Inside a robot's wrist, this short shaft takes the last axis's drive from a long forearm shaft to a belt pulley. It turns at up to 3,000 rpm, with 8 Nm at peak.

Zero is the rear face of the first ball bearing; forward is positive.
- First bearing: bore 10 mm, 0 to 6 mm; it fixes the shaft lengthwise
- Pulley: bore 10 mm, 21 to 45 mm, with a 3 × 3 × 20 key centred at 33 mm; belt centre at 39 mm
- Second bearing: bore 8 mm, 47 to 54 mm
- Behind zero the shaft runs through another shaft's 12 mm bore, from −117 to −1 mm
- At the rear, a bonded coupling sleeve with a module 0.5, 18-tooth spline covers −131 to −119 mm

Everything slides on from its own end. The wrist is greased and closed. Build rate: 200 a year.

The surrounding bore allows little: an 11 mm shaft leaves 0.5 mm all round. Starting from 11 mm bright bar, the long middle needs no cutting at all.

At zero the shaft drops to 10 mm for the first bearing, and that step is the stop it is pressed against. It's only 0.5 mm high: a 10 × 22 × 6 mm bearing asks for a shoulder 12 mm across, which wouldn't pass the 12 mm bore. So the seat's 0.01 mm press fit has to hold the ring. At about 40 MPa and a friction of 0.12 it grips with 40 × π × 10 × 6 × 0.12 = 900 N, and the long shaft's greased spline, which slides in the rear of the sleeve, pushes with some 8,000 / 4.5 × 0.1 = 180 N at most. The pulley's seat is slightly under 10 mm so the hub slides on, and a keyseat 1.5 mm deep takes half the key. The front end drops to 8 mm for the second bearing. With a bearing on each side, the belt's pull isn't overhung.

The rear carries 12 mm of external spline for the sleeve. In front of the teeth a neck of 7.7 mm lets the hob run out. It is the weakest section in torsion: 16 × 8,000 / (π × 7.7³) = 89 MPa, which C45 carries easily.

Both ends are turned in a collet, with the seats finished against a tailstock because the shaft is 185 mm long and slender.

The model, in CadQuery:

```python
"""A6 stub. It lies along z, forward positive, counted from the robot's elbow: the brief's zero is at z = 941."""

import math
import cadquery as cq

ARM_LENGTH = 1220
SLIP = 0.02
LIGHT_PRESS = 0.01


def involute(module, teeth, backlash):
    """A 20 degree flank from root to tip, as radius and half the tooth's angle."""
    pitch, pressure = module * teeth / 2, math.radians(20)
    base = pitch * math.cos(pressure)
    rolled = lambda r: math.tan(a := math.acos(min(base / r, 1))) - a
    return [(r, (math.pi * module / 2 - backlash) / (2 * pitch) + rolled(pitch) - rolled(r)) for r in (pitch + module * h for h in (-1.25, -0.85, -0.4, 0, 0.5, 1))]


def gear_flanks(module, teeth, backlash):
    side_of_tooth = involute(module, teeth, backlash)
    return [[(r * math.cos(a := 2 * math.pi * k / teeth + side * half), r * math.sin(a)) for r, half in side_of_tooth[::-side]] for k in range(teeth) for side in (-1, 1)]


SPLINE_MODULE = 0.5
SPLINE_RELIEF = (2.3, 7)  # of the neck in front of the teeth: off the diameter, and length


def spline_gaps(d, z0, z1):
    teeth = round(d / SPLINE_MODULE) - 2
    flanks = gear_flanks(SPLINE_MODULE, teeth, SLIP)
    root = math.hypot(*flanks[0][0])
    gaps = cq.Workplane("XY", origin=(0, 0, z0)).circle(d / 2 + 1).moveTo(*flanks[0][0])
    for k in range(teeth):
        rising, falling = flanks[2 * k], flanks[2 * k + 1]
        middle = math.pi * (2 * k + 1) / teeth
        gaps = (
            gaps.threePointArc(rising[3], rising[-1])  # the flank of a fine tooth is an arc
            .lineTo(*falling[0])
            .threePointArc(falling[3], falling[-1])
            .threePointArc((root * math.cos(middle), root * math.sin(middle)), flanks[(2 * k + 2) % len(flanks)][0])
        )
    return gaps.close().extrude(z1 - z0)


SHAFT_KEY = (3, 1.5)  # DIN 6885 A 3 x 3: width, and height over the shaft; sunk by half, to spare the tubes' walls
A5_DRIVE_X = -273
A6_DRIVE_X = -234
INNER_END, SPLINE_GAP = 808, 2
INNER_D = 10
A5_STUB_END, A6_HUB_END = ARM_LENGTH + A5_DRIVE_X - 7, ARM_LENGTH + A6_DRIVE_X
KEY_Z, KEY_LENGTH = A6_HUB_END - 12, 20
SPLINE_START, SPLINE_END = INNER_END + SPLINE_GAP, INNER_END + SPLINE_GAP + 12
OUTBOARD_Z = A6_HUB_END + 2

SLIP_R = (INNER_D - SLIP) / 2
PRESS_R = (INNER_D + LIGHT_PRESS) / 2
OUTBOARD_R = (8 + LIGHT_PRESS) / 2
A6_STUB_PROFILE = [
    (0, SPLINE_START),
    (SLIP_R - 0.5, SPLINE_START),
    (SLIP_R, SPLINE_START + 0.5),
    (SLIP_R, SPLINE_END + 12),
    (5.5, SPLINE_END + 13),
    (5.5, A5_STUB_END + 1),
    (PRESS_R, A5_STUB_END + 1),
    (PRESS_R, A5_STUB_END + 7),
    (SLIP_R, A5_STUB_END + 8),
    (SLIP_R, OUTBOARD_Z - 0.3),
    (SLIP_R - 0.3, OUTBOARD_Z),
    (OUTBOARD_R, OUTBOARD_Z),
    (OUTBOARD_R, OUTBOARD_Z + 6.5),
    (OUTBOARD_R - 0.5, OUTBOARD_Z + 7),
    (0, OUTBOARD_Z + 7),
]

spline_relief = (
    cq.Workplane("XY", origin=(0, 0, SPLINE_END))
    .circle(INNER_D / 2 + 1)
    .circle((INNER_D - SPLINE_RELIEF[0]) / 2)
    .extrude(SPLINE_RELIEF[1])
)

keyseat = (
    cq.Workplane("YZ", origin=(INNER_D / 2 + SHAFT_KEY[1] - SHAFT_KEY[0], 0, KEY_Z))
    .slot2D(KEY_LENGTH, SHAFT_KEY[0], 90)
    .extrude(SHAFT_KEY[0])
)

stub = (
    cq.Workplane("XZ")
    .polyline(A6_STUB_PROFILE)
    .close()
    .revolve(360, (0, 0, 0), (0, 1, 0))
    .cut(spline_relief)
    .cut(spline_gaps(INNER_D, SPLINE_START, SPLINE_END))
    .cut(keyseat)
)

result = stub
```
